In a two-finger gripper, this frame holds the lead screw in line and stops its nut from turning. Heights are from the frame's foot, on the screw's axis. A bearing of 17 mm outside diameter sits from 1 to 10 mm, and a motor mount's spigot clamps it from below with 3.2 kN, by M2.5 x 16 screws at ±8.2 mm toward the links and ±7.8 mm toward the body's cheeks, their heads at 11.5 mm. The screw's collar is 8.5 mm across. The nut is 10.4 mm thick toward the body's two halves and moves between 11.8 and 33.7 mm; links leave it on both other sides. A 6 mm bush, 4 long, steadies the screw's end up to 38.1 mm. The body's cheeks are 21.4 mm apart, with 3 mm dowels at 18 and 27.5 mm in one and at 27.5 mm in the other. Thrust reaches 800 N and torque 357 mN m. Make 1,000 a year.

The nut slides here under load, so I mill the frame from 6061-T6 and hard-anodise it. The seats of bearing and bush are bored in line from the foot in one holding, which keeps the screw straight.

The foot is a block 21.4 mm square that fills the space between the cheeks. A shoulder 1.5 mm thick stops the bearing. Clamp and thrust together put at most (3,200 + 800) / (π x 17 x 1.5) = 50 MPa of shear on it.

Above it stands a cage 8 mm wide with a window open to both links. The window is 10.5 mm wide, 0.1 more than the nut, and its sides take the torque: 357 / 8 = 45 N at each edge. It runs from 11.5 to 34.1 mm, so its ends also stop the nut just past its travel. The corners are relieved by 1.6 mm radii, or the cutter's rounding would hold the nut off the ends.

Three dowel holes in the posts pass the thrust to the body.

The model, in FreeCAD:

```python
"""Screw housing. Z runs up the screw's axis, with the foot at Z = 70: take 70 off for heights from the foot. X points to the links, Y to the body's cheeks."""

import FreeCAD as App
import Part
from FreeCAD import Vector

LEAD = 0.3  # lead-in chamfer of bores
SLOT_W = 21.4
PRESS = -0.02
CHEEK = SLOT_W / 2
BUSH_D = 6
NUT_T = 10.4
THRUST_BEARING = (6, 17, 9, 9)  # 30/6-2RS: bore, outside, width, inner ring
THRUST_Y = 71
BLOCK_W, CAGE_W, BLOCK_R = 23, 8, 1
HOUSING_SPAN, WINDOW_SPAN = (70, 108.1), (81.5, 104.1)  # the window's ends stop the nut 0.3 mm below and 0.4 mm above its travel
GUIDE_PLAY, WINDOW_RELIEF_R, THROAT_D = 0.1, 1.6, 10  # the window's sides keep the nut from turning
HOUSING_DOWELS = {-1: (88, 97.5), 1: (97.5,)}
DOWEL_D = 3
MOUNT_SCREWS = [(sx * 8.2, sz * 7.8) for sx in (-1, 1) for sz in (-1, 1)]
MOUNT_SCREW_HOLE = 2.7
FLANGE_TOP, BEARING_TOP = WINDOW_SPAN[0], THRUST_Y + THRUST_BEARING[2]


def bore(piece, points, inward, d, depth, lead=LEAD):
    """Flat-bottomed holes with a lead-in, sunk into the piece from points on its face."""
    for point in points:
        piece = piece.cut(Part.makeCylinder(d / 2, depth, point, inward))
        if lead:
            r = d / 2 + lead
            piece = piece.cut(Part.makeCone(r, 0, r, point, inward))
    return piece


def flange_block(z, height):
    block = Part.makeBox(SLOT_W, SLOT_W, height, Vector(-SLOT_W / 2, -SLOT_W / 2, z))
    corners = [e for e in block.Edges if e.BoundBox.ZLength > height / 2]
    return block.makeFillet(BLOCK_R, corners)


def cage_window():
    """In Y and Z. Its corners are relieved into the posts, so that the nut reaches both ends."""
    (low, high), width = WINDOW_SPAN, NUT_T + GUIDE_PLAY
    x, y, r = -BLOCK_W, width / 2, WINDOW_RELIEF_R

    def line(y1, z1, y2, z2):
        return Part.LineSegment(Vector(x, y1, z1), Vector(x, y2, z2)).toShape()

    def relief(side, z1, z2):
        return Part.Arc(
            Vector(x, side * y, z1),
            Vector(x, side * (y + r), (z1 + z2) / 2),
            Vector(x, side * y, z2),
        ).toShape()

    return Part.Face(Part.Wire([
        line(-y, low, y, low),
        relief(1, low, low + 2 * r),
        line(y, low + 2 * r, y, high - 2 * r),
        relief(1, high - 2 * r, high),
        line(y, high, -y, high),
        relief(-1, high, high - 2 * r),
        line(-y, high - 2 * r, -y, low + 2 * r),
        relief(-1, low + 2 * r, low),
    ]))


foot, top = HOUSING_SPAN
up, down = Vector(0, 0, 1), Vector(0, 0, -1)

housing = flange_block(foot, FLANGE_TOP - foot)
cage = Part.makeBox(CAGE_W, SLOT_W, top - FLANGE_TOP, Vector(-CAGE_W / 2, -SLOT_W / 2, FLANGE_TOP))
housing = housing.fuse(cage).removeSplitter()
housing = housing.cut(cage_window().extrude(Vector(2 * BLOCK_W, 0, 0)))
housing = bore(housing, [Vector(0, 0, foot)], up, THRUST_BEARING[1], BEARING_TOP - foot)
housing = bore(housing, [Vector(0, 0, foot)], up, THROAT_D, FLANGE_TOP - foot, 0)
housing = bore(housing, [Vector(0, 0, top)], down, BUSH_D, top - WINDOW_SPAN[1])
housing = bore(housing, [Vector(x, y, foot) for x, y in MOUNT_SCREWS], up, MOUNT_SCREW_HOLE, FLANGE_TOP - foot, 0)
for side, places in HOUSING_DOWELS.items():
    housing = bore(housing, [Vector(0, -side * CHEEK, z) for z in places], Vector(0, side, 0), DOWEL_D + PRESS, CHEEK)

result = housing.removeSplitter()
Part.show(result)
```
